Each leg of a folding welding table swings on one of these M8 pivots, held between two 1.9 mm steel cheeks with 8.5 mm holes. Measured from the underside of the pivot's head, a washer fills the first 1.6 mm, the cheeks lie at 1.6 to 3.5 mm and 34.1 to 36 mm, the leg's two walls, with 8.2 mm holes and a nylon washer outside each, lie at 4.5 to 6.4 mm and 31.2 to 33.1 mm, and a washer and a disc spring follow up to 38.6 mm, where a 9.2 mm high locknut presses the spring nearly flat with about 1 kN. On a slippery floor the leg's 117 Nm is held only 25 mm from the pivot, which loads it crosswise with 4.7 kN; it must let the leg fold for years in damp, and 80,000 are needed a year.

Crosswise load sets the shank. Each end takes 2.35 kN, and the leg's wall and the cheek are 2.9 mm apart between their middles, so the shank bends with 6.8 Nm. On a plain 8 mm diameter that is 135 MPa, well within class 8.8.

The leg should turn on smooth metal, not on thread crests that would file its holes. A standard M8 x 50 bolt has 22 mm of thread, which would lie in the leg's far wall and the far cheek. This one stays plain for 35.5 mm, through both leg walls and most of the far cheek. The thread then starts 3 mm before the locknut's seat, so the nut can press the disc spring down. At 50 mm long, the bolt shows about 2 mm beyond the nut.

The 13 mm hexagon takes a common spanner. At 80,000 a year the head is upset from wire and the thread rolled; 23MnB4 forms soft and is hardened afterwards, then zinc plated against damp.

The part in FreeCAD (millimetres):

```python
"""Hinge bolt."""

import math

import FreeCAD as App
import Part
from FreeCAD import Vector

HINGE_BOLT_L = 50
BOLT_HEX = 13
BOLT_HEAD_H = 5.3


def stud(d, length):
    """The thread points to -z from the shoulder."""
    pin = Part.makeCylinder(d / 2, length, Vector(0, 0, -length))
    end = min(pin.Edges, key=lambda e: e.CenterOfMass.z)
    return pin.makeChamfer(0.6, [end])


def hexagon(across, height):
    r = across / 2 / math.cos(math.radians(30))
    corners = [
        Vector(r * math.cos(math.radians(60 * i)), r * math.sin(math.radians(60 * i)), 0)
        for i in range(6)
    ]
    prism = Part.Face(Part.makePolygon(corners + corners[:1])).extrude(Vector(0, 0, height))
    profile = [
        Vector(0, 0, 0),
        Vector(across / 2, 0, 0),
        Vector(across * 0.6, 0, across * 0.07),
        Vector(across * 0.6, 0, height - across * 0.07),
        Vector(across / 2, 0, height),
        Vector(0, 0, height),
    ]
    turned = Part.Face(Part.makePolygon(profile + profile[:1])).revolve(
        Vector(0, 0, 0), Vector(0, 0, 1), 360
    )
    return prism.common(turned)


length = HINGE_BOLT_L

bolt = hexagon(BOLT_HEX, BOLT_HEAD_H).fuse(stud(8, length))

result = bolt
Part.show(result)
```
